- Closes the controller box of a drone's camera gimbal, holds the board down and takes heat from its motor drivers.
- Datum: middle of the board's upper face; z up.
- Box below: 30.8 × 28.5 outside with 1.6 corner cuts and 1 mm walls, rim at z 0.7. M1.4 threads at x ±12.4, y ±11.25, under holes in the board.
- Three drivers, 4 × 4 × 0.9, at x −8, 0 and 8, y −7.
- Sockets, 2.9 deep and 4.25 high, plugged from above: 10 wide at (−4.1, 10.3), 6 wide at (6.1, 10.3).
- Room: up to z 6.
- At 24 V, 18 W can go through the board when motors are blocked.
- 1,000 a year.

Heat decides the material: 6061-T6 spreads it over the whole top, where a plastic lid would keep it in. The piece is milled, inside first.

The top lies at z 4.4, just over the sockets, and is 0.8 thick. Inside, a plinth of 20 × 4 mm comes down over all three drivers and stops 0.8 above them. A soft thermal pad fills that gap and takes up the tolerance.

Four posts end in pegs of Ø2.8 that reach the board, so the same screws close the box and clamp the board. The rim itself stays 0.2 off the box; if it touched first, the board would be loose. The screw heads sink into 90° countersinks. Two windows leave 0.5 mm round each socket, with 1.2 mm of metal between them. A 0.8 mm chamfer runs round the top edge.

The model, in CadQuery:

```python
"""Lid. z = 0 is the top."""

import cadquery as cq

WALL = 1
CORNER, FINE_CORNER = 1.6, 1.1  # inside corners
SCREW_CLEAR = 1.6
SINK_D = 2.6
BOSS_D = 2.8
TOP = 54
SEAM = 50.3
BOX_W = 30.8
BOX_CORNER = 1.6
LID_CHAMFER = 0.8
SEAM_GAP = 0.2
BOX_L, BOX_SKIN = 28.5, 0.8
POST_IN = 3  # lid screws from the box's sides
LID_SCREWS = [(i * (BOX_W / 2 - POST_IN), j * (BOX_L / 2 - POST_IN)) for i in (1, -1) for j in (1, -1)]
CONTROLLER_UNDER = 48.6
CONTROLLER_T = 1
CONTROLLER_TOP = CONTROLLER_UNDER + CONTROLLER_T
BRIDGES = [(x, -7) for x in (-8, 0, 8)]
BRIDGE_H = 0.9
PAD_L, PAD_W, PAD_T = 20, 4, 0.8
SH_PITCH = 1
SH_DEEP = 2.9
SH_ROOM = 0.5
MAIN_SOCKET, FIRMWARE_SOCKET = (-4.1, 10.3), (6.1, 10.3)


def posts(height):
    """The four corner posts that clamp the controller board."""
    return (
        cq.Workplane("XY", origin=(0, 0, -BOX_SKIN))
        .rarray(BOX_W - BOSS_D, BOX_L - BOSS_D, 2, 2)
        .rect(2 * POST_IN, 2 * POST_IN)
        .extrude(-height)
        .edges("|Z")
        .fillet(BOSS_D / 2)
    )


def box_floor(height):
    return (
        cq.Workplane("XY", origin=(0, 0, -BOX_SKIN))
        .rect(BOX_W - 2 * WALL, BOX_L - 2 * WALL)
        .extrude(-height)
        .cut(posts(height))
        .edges("|Z and (>X or <X or >Y or <Y)")
        .fillet(CORNER)
    )


def lid_pegs(top, height):
    """The ends of the lid's posts, which reach into the box and clamp the controller board."""
    return cq.Workplane("XY", origin=(0, 0, top)).pushPoints(LID_SCREWS).circle(BOSS_D / 2).extrude(-height)


def plinth(height):
    return cq.Workplane("XY").center(*BRIDGES[1]).rect(PAD_L, PAD_W).extrude(-height).edges("|Z").fillet(WALL)


def socket_window(at, pins):
    return (
        cq.Workplane("XY")
        .center(*at)
        .rect((pins + 2) * SH_PITCH + 2 * SH_ROOM, SH_DEEP + 2 * SH_ROOM)
        .extrude(-BOX_SKIN)
        .edges("|Z")
        .fillet(FINE_CORNER)
    )


rim = TOP - SEAM - SEAM_GAP
lid = (
    cq.Workplane("XY")
    .rect(BOX_W, BOX_L)
    .extrude(-rim)
    .edges("|Z")
    .chamfer(BOX_CORNER)
    .edges("|Z")
    .fillet(WALL)
    .faces(">Z")
    .edges()
    .chamfer(LID_CHAMFER)
    .cut(box_floor(rim))
    .union(lid_pegs(-rim, TOP - CONTROLLER_TOP - rim))
    .union(plinth(TOP - CONTROLLER_TOP - BRIDGE_H - PAD_T))
    .cut(socket_window(MAIN_SOCKET, 8))
    .cut(socket_window(FIRMWARE_SOCKET, 4))
    .faces(">Z")
    .workplane(origin=(0, 0, 0))
    .pushPoints(LID_SCREWS)
    .cskHole(SCREW_CLEAR, SINK_D, 90)
)

result = lid
```
